A drop tester steadies a carton on its corner with a pad on a rod, carried by an arm from an upright post. Post and rod are both 20 mm round steel bars, parallel and 480 mm apart. One of these parts sits at each end of the arm; it must slide and turn on its bar by hand and be locked there without tools, by a bought clamp lever with an M8 x 25 thread, set square to the arm. Between the two runs a flat steel bar, 12 mm wide and 25 mm high, joined to them for good. The weight of arm, rod and pad puts about 16 Nm on the post's end. Indoor use, 120 a year.

The part is a short sleeve with one threaded hole. I turn it from S235 bar, because it is welded to the arm. The bore is 20.2 mm, which slides freely on the 20 mm bar.

Length decides how far the arm droops before it is locked: 0.2 mm of play over 32 mm, less the 1 mm chamfer at each end of the bore, becomes 3.2 mm at the far end, 480 mm away. That is acceptable for a pad that is set by eye. The 32 mm also stands 3.5 mm past the flat bar above and below, which leaves a ledge for the weld.

The outside is 38 mm, so the wall is 8.9 mm thick and gives the M8 lever about one diameter of thread. The hole is at mid-height and opens into the bore, so the lever's tip presses straight on the bar. All end edges have 1 mm chamfers.

The part in CadQuery (millimetres):

```python
"""Arm boss."""

import cadquery as cq

BAR_D = 20
BOSS_D = 38
BOSS_H = 32

result = (
    cq.Workplane("XY")
    .circle(BOSS_D / 2)
    .circle((BAR_D + 0.2) / 2)
    .extrude(BOSS_H)
    .faces("|Z")
    .edges()
    .chamfer(1)
    .cut(
        cq.Workplane("YZ", origin=(0, 0, BOSS_H / 2))
        .circle(8 / 2)
        .extrude(BOSS_D)
    )
)
```
